On a spraying multicopter, this part joins an arm to its motor and shelters the motor controller. Origin: rotor axis on the arm's axis; x outward, z up.

- Arm: carbon tube, 30 ±0.1 mm, ending at x = -54. Holes: 3.2 mm on top at x = -66, to set the angle; drain below at x = -60. Its three leads enter through a split rubber plug, which seals a 19 mm hole from x = -54 to -47.
- Motor at z = 13: four M3 on a 32 mm circle at 45°; spigot 26 x 1; flush with its end lies a 22 mm bearing, whose outer ring this part must hold from below; a 12 mm washer turns beneath.
- Phase plug, 20 x 8, passes at x = -26. Its seal, 31 x 16 x 1.5, is squeezed by a fifth.
- Lid at z = -15: M3 at (-45.5, ±23.5) and (27.5, ±24). Its controller fills x = -36 to 16, y = ±20, up to z = 5.
- Lamp cover at x = 32: M3 at y = ±18.5, z = -8.5; lead on the axis.
- 120 N lift, 3 N m about the rotor axis.
- Rain, spray. Light, and cools the motor.
- 600 a year.

Motor heat and 120 N of lift call for metal, and 600 a year is few for a casting die, so I mill it from 6061.

The tube slides into a 30.15 mm bore up to a shoulder at x = -54, so even a 30.1 mm tube enters. A 1.5 mm slit and two M3 screws then close the clamp. An M3 key screw enters the tube's top hole. A ridge above it gives the thread 2.4 mm of metal, where the bare clamp wall has 1.4. A 2.5 mm drain meets the tube's lower hole.

The roof is 2 mm thick and takes the motor's spigot and screws. The phase slot is 25 x 10 mm, in a recess 1.2 mm deep that squeezes the 1.5 mm seal by a fifth.

Low corner posts hold the lid's threads. Above them the room is undercut, leaving side walls of 1.2 mm, which saves mass where nothing is screwed. Anodising guards against spray.

The model, in build123d:

```python
"""Pod housing."""

import math
from build123d import *

CLEAR = {3: 3.4, 4: 4.5, 5: 5.5}  # clearance holes
PITCH = {3: 0.5, 4: 0.7, 5: 0.8, 6: 1}
TUBE_D = 30
POD_KEY = -66
POD_TOP, POD_BOTTOM, POD_ROOF = 13, -15, 2
POD_PLAN = ((-50, 27), (-22, 36), (12, 36), (32, 27))
POD_ROOM = ((-47, 20), (-40, 20), (-40, 28.5), (-21.5, 34.4), (11.5, 34.4), (23.5, 29), (23.5, 15.5), (30.4, 15.5))  # between the posts that take the screws
POD_LOFT, POD_LOFT_Z = ((-47, 26.7), (-21.8, 34.8), (11.7, 34.8), (30.8, 26.2)), -5.5  # over the posts the room is undercut to a wall of 1.2
POD_BACK, POD_FRONT = POD_PLAN[0][0], POD_PLAN[-1][0]
POD_CORNER, POD_ROOM_CORNER, POD_LOFT_CORNER = 30, 3.2, 11.5
SLEEVE_END, SLEEVE_D, SLEEVE_SEAT = -96, 33, -54
SLEEVE_BORE = TUBE_D + 0.15  # the tube, good to 0.1, slides in to the shoulder before the slit is drawn shut
KEEL_W, KEEL_Z, KEEL_GAPS = 12, -20, 7  # a keel under the tube clamp, cut into fins in line with those of the lid
RIDGE_W, RIDGE_Z = 6, 17.5  # on top of the clamp, for the key screw's thread and head
LUG_Y, LUG_H, LUG_BLEND, LUG_SEAT = -23, 6.5, 6.5, 5
CLAMP_SCREWS = [(-89, -19), (-75, -19)]
SLIT, SLIT_SAW, SLIT_END = 1.5, 50, (-73, -38)
POD_PASSAGE, POD_EYE, LAMP_HOLE = 19, 19, 6
DRAIN_D, ARM_DRAIN_X = 2.5, -60  # through tube and keel, ahead of the passage's seal
LID_SCREWS = [(x, s * y) for x, y in ((-45.5, 23.5), (27.5, 24)) for s in (-1, 1)]
FIN_FIRST = -48
FIN_PITCH = 6
FIN_GAP = 5
NOSE_SCREWS = [(-18.5, -8.5), (18.5, -8.5)]
BASE_PILOT = 26
BASE_FOOT = POD_TOP - 1
BASE_PCD = 32
PHASE_X = -26
PHASE_SLOT_L = 25
PHASE_SLOT_W = 10
GLAND_LAND = 3
GLAND_DEEP = 1.2


def along(at, way=(0, 0, 1)):
    """The place whose z axis points that way."""
    return Location(Plane(at, z_dir=way))


def polar(r, angle):
    return r * math.cos(math.radians(angle)), r * math.sin(math.radians(angle))


def circle_of(pcd, count=4, first=45):
    return [polar(pcd / 2, first + 360 * k / count) for k in range(count)]


def about_x(half):
    """An outline that is symmetric about the x axis, from its upper half."""
    return [*((x, -y) for x, y in half), *half[::-1]]


def about_y(half):
    return [*half, *((-x, y) for x, y in half[::-1])]


def rod(at, way, d, length, mode=Mode.ADD):
    add(Solid.make_cylinder(d / 2, length, Plane(at, z_dir=way)), mode=mode)


def drill(at, way, d, depth):
    rod(at, way, d, depth, Mode.SUBTRACT)


def tap(at, way, d, depth):
    """A blind thread, with its core hole two pitches deeper."""
    drill(at, way, d, depth)
    drill(at, way, d - PITCH[d], depth + 2 * PITCH[d])


def outline(points, r=0, on=Plane.XY):
    """A flat polygon with rounded corners."""
    with BuildSketch() as sketch:
        area = sum(a[0] * b[1] - b[0] * a[1] for a, b in zip(points, [*points[1:], points[0]]))
        Polygon(*(points if area > 0 else points[::-1]), align=None)
        if r:
            fillet(sketch.vertices(), r)
    return on * sketch.face()


def block(xs, ys, zs, r=0, mode=Mode.ADD):
    """A box between two values on each axis; r rounds its upright edges."""
    corners = [(xs[0], ys[0]), (xs[1], ys[0]), (xs[1], ys[1]), (xs[0], ys[1])]
    extrude(outline(corners, r, Plane.XY.offset(zs[0])), zs[1] - zs[0], dir=(0, 0, 1), mode=mode)


def spun(profile, at=Location(), mode=Mode.ADD):
    """A profile of (radius, z), turned about the z axis of a place."""
    add(at * Solid.revolve(outline(profile, on=Plane.XZ), 360, Axis.Z), mode=mode)


def pod_sketch(plan=POD_PLAN, corner=0):
    """The flanks' bends are rounded widely, and every other corner by so much."""
    with BuildSketch() as sketch:
        add(outline(about_x(plan)))
        bends = sketch.vertices().filter_by_position(Axis.X, POD_PLAN[1][0] - 1, POD_PLAN[2][0] + 1)
        others = sketch.vertices() - bends
        fillet(bends, POD_CORNER)
        if corner:
            fillet([sketch.vertices().sort_by_distance(v)[0] for v in others], corner)
    return sketch.face()


def pod_room_sketch():
    return pod_sketch(POD_ROOM, POD_ROOM_CORNER)


def pod_loft_sketch():
    return pod_sketch(POD_LOFT, POD_LOFT_CORNER)


def phase_slot(land=0):
    """The way for the phases' plug, or with its land the seat of their seal."""
    with BuildSketch() as sketch:
        with Locations((PHASE_X, 0)):
            SlotOverall(PHASE_SLOT_L + 2 * land, PHASE_SLOT_W + 2 * land, rotation=90)
    return sketch.face()


def sleeve_sketch():
    """The tube clamp's section, in y and z."""
    with BuildSketch() as sketch:
        Circle(SLEEVE_D / 2)
        Rectangle(-LUG_Y, 2 * LUG_H, align=(Align.MAX, Align.CENTER))
        fillet(sketch.vertices().filter_by_position(Axis.X, LUG_Y + 1, -1), LUG_BLEND)
        fillet(sketch.vertices().group_by(Axis.X)[0], 1.5)
        for wide, z in ((KEEL_W, KEEL_Z), (RIDGE_W, RIDGE_Z)):
            flank = polar(SLEEVE_D / 2, math.degrees(math.atan2(z, wide / 2) - math.copysign(math.acos(SLEEVE_D / 2 / math.hypot(wide / 2, z)), z)))
            add(outline(about_y([(wide / 2, z), flank])))
    return sketch.face()


KEEL_X = [FIN_FIRST - FIN_PITCH * (k + 1) for k in range(KEEL_GAPS)]
KEEL_FLOOR = -SLEEVE_D / 2 - 0.2

up, down = (0, 0, 1), (0, 0, -1)
with BuildPart() as part:
    extrude(Pos(0, 0, POD_BOTTOM) * pod_sketch(), POD_TOP - POD_BOTTOM, dir=up)
    extrude(Plane.YZ.offset(SLEEVE_END) * sleeve_sketch(), POD_BACK - SLEEVE_END, dir=(1, 0, 0))
    extrude(Pos(0, 0, POD_BOTTOM) * pod_room_sketch(), POD_LOFT_Z - POD_BOTTOM, dir=up, mode=Mode.SUBTRACT)
    extrude(Pos(0, 0, POD_LOFT_Z) * pod_loft_sketch(), POD_TOP - POD_ROOF - POD_LOFT_Z, dir=up, mode=Mode.SUBTRACT)
    drill((SLEEVE_END, 0, 0), (1, 0, 0), SLEEVE_BORE, SLEEVE_SEAT - SLEEVE_END)
    spun([(0, 0), (SLEEVE_BORE / 2 + 0.5, 0), (0, SLEEVE_BORE / 2 + 0.5)], along((SLEEVE_END, 0, 0), (1, 0, 0)), Mode.SUBTRACT)
    drill((SLEEVE_SEAT, 0, 0), (1, 0, 0), POD_PASSAGE, 12)
    for x in KEEL_X:
        block((x - FIN_GAP / 2, x + FIN_GAP / 2), (-KEEL_W, KEEL_W), (KEEL_Z, KEEL_FLOOR), mode=Mode.SUBTRACT)
    drill((POD_KEY, 0, 0), up, 3, SLEEVE_D)  # tapped M3
    drill((ARM_DRAIN_X, 0, 0), down, DRAIN_D, SLEEVE_D)
    with BuildSketch():
        with Locations((SLIT_END[0] - 30, SLIT_END[1])):
            SlotCenterToCenter(60, SLIT_SAW)
    extrude(amount=SLIT / 2, both=True, mode=Mode.SUBTRACT)
    for x, y in CLAMP_SCREWS:
        drill((x, y, LUG_SEAT), up, 6.5, SLEEVE_D)
        drill((x, y, 0), up, CLEAR[3], LUG_SEAT)
        drill((x, y, 0), down, 3, SLEEVE_D)
    drill((0, 0, POD_TOP), down, BASE_PILOT + 0.05, POD_TOP - BASE_FOOT)
    for land, deep in ((GLAND_LAND, GLAND_DEEP), (0, POD_ROOF)):
        extrude(Pos(0, 0, POD_TOP) * phase_slot(land), deep, dir=down, mode=Mode.SUBTRACT)
    for x, y, d in [(0, 0, POD_EYE), *((x, y, CLEAR[3]) for x, y in circle_of(BASE_PCD))]:
        drill((x, y, POD_TOP), down, d, POD_ROOF)
    for x, y in LID_SCREWS:
        tap((x, y, POD_BOTTOM), up, 3, 7)
    for y, z in NOSE_SCREWS:
        tap((POD_FRONT, y, z), (-1, 0, 0), 3, 6)
    drill((POD_FRONT, 0, 0), (-1, 0, 0), LAMP_HOLE, 5)

result = part.part
```
